Four identical uprights carry an industrial robot on its welded stand. Design one of them.

Datum is the top of the foot plate, on the upright's centre line. The foot plate is 220 mm square, with floor anchors at 85 mm each way from the centre that need a socket over their nuts. The top plate is 140 mm square and its underside is at 459 mm. After welding, two M20 holes are drilled right through it within 40 mm of the centre, so leave air beneath. Two rails, 80 mm square, are welded to adjoining sides, centred at 324 mm, and want a flat face.

In an emergency stop one upright takes up to 30 kN along its length. When the robot starts to swing, each takes 4.8 kN sideways at the top. Sway shows up at the tool, so stiffness matters more than strength. Dry hall. Yearly need: 16,000.

Square tube gives flat faces for the rails, stiffness both ways and an open middle for the drilled holes. I take 120 × 120 × 8 mm in S235, which welds readily, sawn square to 459 mm.

At 120 mm the tube leaves 10 mm of top plate all round for the weld and stays clear of the anchors. Its corners are rounded to 16 mm, so 88 mm of each side is flat, enough for an 80 mm rail with a weld beside it. The bore of 104 mm clears the M20 holes.

Along its length, 30 kN on 3,420 mm² is 9 MPa. Taken as a plain cantilever without the rails' help, 4.8 kN at 459 mm bends it to about 19 MPa and moves the top 0.1 mm. Stress is low because sway sets the size. There are no holes or notches, so a saw makes the whole part.

CAD program (OpenSCAD, mm):

```openscad
// Riser leg.

$fn = 96;

eps = 0.01;

RISER_HIGH = 500;  // lets the wrist work below the robot's feet

LEG = [120, 8];  // width and wall
// plates: width and thickness
RISER_PAD = [140, 25];
RISER_FOOT = [220, 16];
LEG_LENGTH = RISER_HIGH - RISER_PAD[1] - RISER_FOOT[1];

width = LEG[0];
wall = LEG[1];

module rounded_square(width, r) {
    offset(r) square(width - 2 * r, center = true);
}

difference() {
    linear_extrude(LEG_LENGTH) rounded_square(width, 2 * wall);
    translate([0, 0, -eps])
        linear_extrude(LEG_LENGTH + 2 * eps) rounded_square(width - 2 * wall, wall);
}
```
